- Keeps a video recorder board above the flight board of a small quadcopter and shields it from motor vibration.
- One on each of four M2 screws.
- Datum: top face of the flight board. The spacer stands on a grommet lip at 0.8 mm and carries the recorder's underside.
- At one place a 2.9 mm high socket on the flight board faces a 2.0 mm deep part under the recorder. They must not touch.
- The recorder weighs 5 g and sees 250 g in a fall, about 3 N on each spacer.
- -10 to 40 °C, dry.
- 2,000 a year.

The facing parts need 4.9 mm together. A length of 5 mm on the 0.8 mm lip gives 5.8 mm, so 0.9 mm is left; with 4 mm they would touch.

Silicone damps vibration and stays soft in the cold. Standard tube, 5 mm outside and 2 mm inside, slides on an M2 screw without play, so it only has to be cut to length.

In the fall 3.1 N acts on 16.5 mm², or 0.19 MPa. At a modulus of about 2.5 MPa the tube gives some 0.4 mm, and the boards' parts still stay apart. The nut must be run down only until it seats, since tightening uses up the same gap.

The spacer cushions the recorder only from below: a steel nut straight on the board would let the screw carry the frame's vibration to it past the silicone. So a washer 2 mm thick, cut from the same tube, goes under each nut. An M2 x 18 screw stands 1.1 mm out of a nut without a washer; even a washer of 0.8 mm would leave 0.3 mm, less than one turn of thread. The screw's designer is therefore asked for M2 x 20, which stands 1.1 mm out with the 2 mm washer in place. Sideways a screw can still touch the board, whose 2.2 mm holes leave it only 0.1 mm all round.

CAD program (FreeCAD, mm):

```python
"""Spacer. Its foot is on z = 0, the top of the grommet lip, 0.8 mm above the flight board."""

import FreeCAD as App
import Part
from FreeCAD import Vector

SPACER_D, SPACER_BORE, SPACER_H = 5, 2, 5  # standard silicone tube

spacer = Part.makeCylinder(SPACER_D / 2, SPACER_H)
spacer = spacer.cut(Part.makeCylinder(SPACER_BORE / 2, SPACER_H))

result = spacer
Part.show(result)
```
